A jewellery case has three of these side by side. Each slides forward to show earrings and chains, and closes its share of the case's front when pushed home.

Datum: the middle of its front face, flush with the case's mouth.
- The bay is 123.7 mm deep. Rails above and below are 170.6 mm apart at the back and 171.1 mm at the mouth.
- Guide grooves are 2.3 mm wide at the back. Their ribs start 2.8 mm behind the mouth and cover up to 4.4 mm of the top and bottom edges.
- Neighbours stand 41.5 mm away on centres; fronts must not touch.
- A clear acrylic handle sits at the datum. It has a 15 mm foot and a socket 5.2 mm wide and 10 mm deep.
- Carry 27 hook earrings, 27 with posts of 0.7 to 1 mm, and seven closed 450 mm chains; 150 g in all.
- Survive a 30 N pull at the handle.
- Be see-through. 150,000 a year.

A see-through panel with dozens of openings suits moulded acrylic. The tool parts in the middle of the plate, and pins form every opening.

The plate is 2 mm thick and 170.2 mm high, which leaves 0.3 mm of side play and 0.4 mm of top play at the back. A 38.5 mm strip across its front edge leaves 3 mm to the next one. The strip thins from 2 to 1.7 mm toward its edges for draft, and its rounded edges let neighbours slip past.

There are 32 slots of 7 x 2.5 mm for hooks and 33 holes of 2 mm for posts. Above them, eight teeth in a 93 x 13 mm window make nine notches. A closed 450 mm chain hangs 113 mm on each side, and the notches are 144 mm above the plate's foot. Two hearts are pierced beside the window.

A peg 5 mm thick and 9.5 mm long enters the handle's socket. The gate is at its tip, where the handle covers it.

CAD program (FreeCAD, mm):

```python
"""Panel. A flat plate behind a front strip. The origin is the middle of the strip's face."""

import FreeCAD as App
import Part
from FreeCAD import Vector
from math import radians, tan

DEPTH = 126.5
HEIGHT = 245
WALL = 2.3
BACK_WALL = 2.8
EDGE_R, CORNER_R = 1, 0.6
DRAFT = 0.5
SLOPE = tan(radians(DRAFT))
BAY_D = DEPTH - BACK_WALL
SHELF_Z = 69.7
ROOF_Z = HEIGHT - WALL
SILL_H = 0.1
SILL_Z = SHELF_Z + BAY_D * SLOPE + SILL_H  # at the back
TOP_PLAY = 0.4
LEAD_IN = 0.4
PLATE_T = 2
STRIP_W, STRIP_T, STRIP_R = 38.5, 2, 2
PANEL_H = ROOF_Z - BAY_D * SLOPE - SILL_H - TOP_PLAY - SILL_Z
STRIP_H = PANEL_H - TOP_PLAY
FIELD_X, COLUMNS, COLUMN_PITCH = -65.5, 8, 13.6
FIELD_Z, SLOT_ROWS, ROW_PITCH = 6.5, 4, 31.2
SLOT_L, SLOT_W, HOLE_D = 7, 2.5, 2
STUD_Z, STUDS, STUD_PITCH = -56.5, 9, 10.2
WINDOW_Z, WINDOW_W, WINDOW_H = 59, 93, 13
TEETH, TOOTH_PITCH, TOOTH_W, TOOTH_H = 8, 10.5, 4, 4.5
HEART, HEART_RIM_R = 3.2, 5
PEG_D, PEG_L = 5, 9.5

root = -STRIP_T / 2


def spread(middle, pitch, count):
    return [middle + (i - (count - 1) / 2) * pitch for i in range(count)]


def disc(x, z, radius):
    return Part.makeCylinder(radius, 2 * PLATE_T, Vector(x, -PLATE_T, z), Vector(0, 1, 0))


def block(x, z, width, height):
    corner = Vector(x - width / 2, -PLATE_T, z - height / 2)
    return Part.makeBox(width, 2 * PLATE_T, height, corner)


def upright_slot(x, z, length, width):
    r = width / 2
    h = length / 2 - r
    y = -PLATE_T
    a, b = Vector(x + r, y, z - h), Vector(x + r, y, z + h)
    c, d = Vector(x - r, y, z + h), Vector(x - r, y, z - h)
    outline = Part.Wire([
        Part.LineSegment(a, b).toShape(),
        Part.Arc(b, Vector(x, y, z + h + r), c).toShape(),
        Part.LineSegment(c, d).toShape(),
        Part.Arc(d, Vector(x, y, z - h - r), a).toShape(),
    ])
    return Part.Face(outline).extrude(Vector(0, 2 * PLATE_T, 0))


# the heart in the right corner of the window, its tip towards the window
heart = block(0, 0, HEART, HEART).multiFuse([
    disc(HEART / 2, 0, HEART / 2),
    disc(0, HEART / 2, HEART / 2),
]).removeSplitter()

# necklaces lie in the nine notches between the window's teeth
teeth = [
    upright_slot(x, WINDOW_Z, 2 * TOOTH_H, TOOTH_W)
    for x in spread(FIELD_X, TOOTH_PITCH, TEETH)
]
heart_rims = [
    disc(FIELD_X + side * WINDOW_W / 2, WINDOW_Z + WINDOW_H, HEART_RIM_R)
    for side in (-1, 1)
]
window = block(FIELD_X, WINDOW_Z + WINDOW_H / 2, WINDOW_W, WINDOW_H)
window = window.makeFillet(EDGE_R, [e for e in window.Edges if e.BoundBox.YLength > PLATE_T])
window = window.cut(teeth + heart_rims)

columns = spread(FIELD_X, COLUMN_PITCH, COLUMNS)
slots = [
    upright_slot(x, z, SLOT_L, SLOT_W)
    for x in columns
    for z in spread(FIELD_Z, ROW_PITCH, SLOT_ROWS)
]
holes = [  # for earring posts of 0.7 to 1 mm
    disc(x, z, HOLE_D / 2)
    for x in columns
    for z in spread(FIELD_Z, ROW_PITCH, SLOT_ROWS - 1)
]
studs = [disc(x, STUD_Z, HOLE_D / 2) for x in spread(FIELD_X, STUD_PITCH, STUDS)]

panel = Part.makeBox(
    BAY_D + root, PLATE_T, PANEL_H, Vector(-BAY_D, -PLATE_T / 2, -PANEL_H / 2)
)
back_corners = [
    e for e in panel.Edges
    if e.BoundBox.XMax < -BAY_D + 0.01 and e.BoundBox.ZLength < 0.01
]
panel = panel.makeFillet(CORNER_R, back_corners)
hearts = [
    heart.translated(Vector(FIELD_X + WINDOW_W / 2, 0, WINDOW_Z + WINDOW_H)),
    heart.mirror(Vector(0, 0, 0), Vector(1, 0, 0)).translated(
        Vector(FIELD_X - WINDOW_W / 2, 0, WINDOW_Z + WINDOW_H)
    ),
]
panel = panel.cut([window] + hearts + slots + holes + studs)

# blend into the plate
blend_h = STRIP_H - 2 * CORNER_R
blend = Part.makeBox(
    2 * CORNER_R,
    2 * CORNER_R,
    blend_h,
    Vector(-STRIP_T - CORNER_R, PLATE_T / 2 - CORNER_R, -blend_h / 2),
).cut(
    Part.makeCylinder(
        CORNER_R,
        blend_h,
        Vector(-STRIP_T - CORNER_R, PLATE_T / 2 + CORNER_R, -blend_h / 2),
    )
)

inset = STRIP_W / 2 * SLOPE
half = Part.makeWedge(
    -STRIP_T, 0, -STRIP_H / 2, -STRIP_H / 2 + inset, -STRIP_T + inset,
    0, STRIP_W / 2, STRIP_H / 2, STRIP_H / 2 - inset, -inset,
)
side_y = STRIP_W / 2 - 0.01
half = half.makeFillet(
    STRIP_R,
    [e for e in half.Edges if e.BoundBox.YMin > side_y and e.BoundBox.ZLength < 0.01],
)
half = half.makeFillet(
    CORNER_R,
    [e for e in half.Edges if e.BoundBox.YMin > side_y and e.BoundBox.XLength < 0.01],
)  # neighbours slip past each other
half = half.fuse(blend).removeSplitter()
strip = half.fuse(half.mirror(Vector(0, 0, 0), Vector(0, 1, 0))).removeSplitter()

peg = Part.makeCone(
    PEG_D / 2,
    PEG_D / 2 - (PEG_L - root) * SLOPE,
    PEG_L - root,
    Vector(root, 0, 0),
    Vector(1, 0, 0),
)
peg = peg.makeChamfer(LEAD_IN, [e for e in peg.Edges if e.BoundBox.XMin > PEG_L - 0.01])

result = panel.multiFuse([strip, peg]).removeSplitter()
Part.show(result)
```
